A toothed belt runs along the outside of a robot's wrist and needs a guard that keeps fingers, dust and coolant out. Positions are in mm on the wrist's flat cheek, forward and up from the rear pulley's axis.

- Cheek: an oval face 162 × 100 with 44 corners, its centre at (17, 0).
- Pulleys 36 across at (0, 0) and (67.5, 0); everything inside stands up to 14.3 out of the face.
- A tensioning idler, 36 across, can be set up to 15.3 above the line between the pulleys, near x = 34.
- M4 threads in the cheek at (−48, ±26), (3, ±41) and (66, ±39).
- The belt runs at up to 9 m/s.
- The guard may be knocked against workpieces, and comes off when the belt is serviced.
- It rides at the end of the arm, so it should be light.
- 800 a year.

Knocks rule out a thin sheet cover, and the oval bowl has no undercut, so it is sand-cast in A356 without a core. The joint face is then milled and the holes drilled, and tumbling takes off the edges.

The outline follows the cheek. The cover stands 22 mm high: 16 mm of room, which clears the highest part inside by 1.7 mm, under a 6 mm roof. Outer and inner walls have draft so that the pattern leaves the sand, and the top edge is rounded by 14 mm.

The room is shaped round the belt rather than offset from the outline. It is wider on the idler's side, and solid metal stays where the six screws pass.

The M4 heads sit in 8 mm counterbores, 12 mm above the joint face. They do not stand out where a workpiece could catch them. A flat joint takes liquid sealant.

CAD program (OpenSCAD, mm):

```openscad
/* Belt cover. */

$fn = 180;
eps = 0.01;

DRAFT = 2;
CLEARANCE = 4.5;  // M4

OVAL_L = 162;
OVAL_H = 100;
OVAL_R = 44;
OVAL_X = 17;
COVER_H = 22;
COVER_SCREWS = [for (p = [[-48, 26], [3, 41], [66, 39]], s = [1, -1]) [p.x, s * p.y]];
COVER_ROOM = [[-40, -36, 30], [91, -32, 28], [91, 32, 28], [34, 37, 60], [-40, 36, 30]];
COVER_OVAL = [for (s = [[-1, -1], [1, -1], [1, 1], [-1, 1]])
    [OVAL_X + s.x * OVAL_L / 2, s.y * OVAL_H / 2, OVAL_R]];
SEAT_Z = 12;
SPOT_D = 8;

function xy(p) = [p.x, p.y];
function unit(v) = v / norm(v);
function normal(a, b) = let (u = unit(xy(b) - xy(a))) [u.y, -u.x];

// The outline through counterclockwise corners (x, y, radius), moved in by inset.
function rounded(points, inset = 0) = [
    for (i = [0 : len(points) - 1])
        let (
            n = len(points),
            p = points[i],
            n0 = normal(points[(i + n - 1) % n], p),
            n1 = normal(p, points[(i + 1) % n]),
            centre = xy(p) - p[2] * (n0 + n1) / (1 + n0 * n1),
            start = atan2(n0.y, n0.x),
            turn = acos(n0 * n1),
            steps = ceil($fn * turn / 360)
        )
        for (k = [0 : steps])
            let (t = start + turn * k / steps)
            centre + (p[2] - inset) * [cos(t), sin(t)]
];

// A drafted block from z = low to h, with its top edge rounded by r.
module drafted(points, h, taper, r, low = 0) {
    steps = ceil($fn / 4);
    middle = (h - r) * tan(taper) + r / cos(taper);
    // inset and height of each ring
    profile = [
        [low * tan(taper), low],
        for (k = [0 : steps])
            let (t = taper + (90 - taper) * k / steps)
            [middle - r * cos(t), h - r + r * sin(t)]
    ];
    n = len(rounded(points));
    top = len(profile) - 1;
    polyhedron(
        points = [for (q = profile) for (p = rounded(points, q[0])) [p.x, p.y, q[1]]],
        faces = [
            [for (j = [0 : n - 1]) j],
            for (i = [0 : top - 1], j = [0 : n - 1])
                let (k = (j + 1) % n)
                [i * n + j, (i + 1) * n + j, (i + 1) * n + k, i * n + k],
            [for (j = [n - 1 : -1 : 0]) top * n + j]
        ],
        convexity = 2
    );
}

module cover_skin() {
    difference() {
        drafted(COVER_OVAL, COVER_H, DRAFT, 14);
        drafted(COVER_ROOM, COVER_H - 6, 2 * DRAFT, 3, low = -eps);  // room for the belt
    }
}

module cover_holes() {
    for (p = COVER_SCREWS)
        translate([p.x, p.y, 0]) {
            translate([0, 0, -0.5])
                cylinder(d = CLEARANCE, h = SEAT_Z + 1);
            translate([0, 0, SEAT_Z])
                cylinder(d = SPOT_D, h = COVER_H - SEAT_Z + 1);
        }
}

difference() {
    cover_skin();
    cover_holes();
}
```
